Design the end journal of a welded rocker shaft that lifts a conveyor's roller bed.

The shaft is a tube, 42.4 mm outside and 30.4 mm inside. Your part goes on its end. Measured outward from the tube's end face, the bearing's middle lies at 32 mm. It is a housed ball bearing with a 20 mm bore, locked by a set screw. Its inner ring reaches 18.3 mm toward the tube and 12.7 mm away from it, and needs a stop on the tube's side.

The shaft only swings, 11.5 degrees each way. If the bed jams at one corner, the bearing sees up to 7 kN across the shaft. 240 pieces a year.

Everything here is round and on one axis, so the stub is turned from S355 bar, which also welds well.

It has three steps. A spigot of 30.2 mm, 25 mm long, slides into the tube with 0.2 mm of play and keeps the journal in line while it is welded. A 36 mm collar stops against the tube's end. The collar is narrower than the tube, and the 3.2 mm step all round takes the weld. It is 13.7 mm long, exactly the distance from the tube to the bearing's inner ring, so it sets the bearing's place as well.

The journal is 19.98 mm across and 32 mm long, 1 mm longer than the ring. Its root lies 18.3 mm from the bearing's middle: 7,000 N x 18.3 mm over a section modulus of 783 mm³ gives 164 MPa, under half of the steel's yield. Both ends have a 1 mm chamfer to lead them in.

The part in OpenSCAD (millimetres):

```openscad
// Rocker stub.

$fn = 96;

LEAD = 1;  // lead-in chamfer
JOURNAL_FIT = 19.98;
RING_LONG = 18.3;
PLUG_L = 25;
PLUG_PLAY = 0.2;
BEARING_OFF = 32;
IDLE_JOURNAL = 32;
COLLAR_L = BEARING_OFF - RING_LONG;
SLEEVE_D = 42.4;
SLEEVE_WALL = 6;
ROCKER_COLLAR = 36;

journal = IDLE_JOURNAL;
seat = SLEEVE_D - 2 * SLEEVE_WALL - PLUG_PLAY;
collar = ROCKER_COLLAR;

module stub() {
    top = COLLAR_L + journal;
    rotate_extrude()
        polygon([
            [0, -PLUG_L],
            [seat / 2 - LEAD, -PLUG_L],
            [seat / 2, -PLUG_L + LEAD],
            [seat / 2, 0],
            [collar / 2, 0],
            [collar / 2, COLLAR_L],
            [JOURNAL_FIT / 2, COLLAR_L],
            [JOURNAL_FIT / 2, top - LEAD],
            [JOURNAL_FIT / 2 - LEAD, top],
            [0, top]
        ]);
}

stub();
```
